A pallet lift has a moving table and, 29 mm above it, a top plate, both 200 × 480 mm; a spacer along each long side, 80 a year in all, keeps them apart. From the table's centre, M6 screws pass down through the plate at ±73 across and ±220 along into threads in the table, and a packing already fills the middle out to ±45.5. Pallet weight and screwdriving thrust press down with up to 400 N, possibly all on one side, while the lift moves 25 mm at 50 mm/s in a dry workshop.

The load settles nothing here: 400 N on 54 × 480 mm is under 0.02 MPa. Weight is the better guide, since the spacers ride on the lift. In acetal each is about 1.1 kg; in aluminium it would be 2 kg.

The bar is 29 mm high, as the gap asks. It is 54 mm wide, which reaches from the table's edge to 0.5 mm short of the packing, so the plate is supported almost everywhere. Its length is the table's 480 mm.

It is sawn from 30 mm acetal plate and milled to 29 mm, which is not a stock thickness, and two 6.6 mm holes are drilled in a jig on the centreline, 440 mm apart. They are plain clearance holes, because the threads are in the table and the screws clamp the whole stack.

CAD program (CadQuery, mm):

```python
"""Lift riser. The origin is the middle of its own underside, which lies 73 mm across from the table's centre."""

import cadquery as cq

CLEAR = {3: 3.4, 4: 4.5, 5: 5.5, 6: 6.6, 8: 9, 10: 11}
LIFT_L = 480
RISER_W = 54
RISER_H = 29
LIFT_SCREW_Y = 220


result = (
    cq.Workplane("XY")
    .box(RISER_W, LIFT_L, RISER_H, centered=(True, True, False))
    .faces(">Z")
    .workplane(origin=(0, 0, RISER_H))
    .pushPoints([(0, -LIFT_SCREW_Y), (0, LIFT_SCREW_Y)])
    .hole(CLEAR[6])
)
```
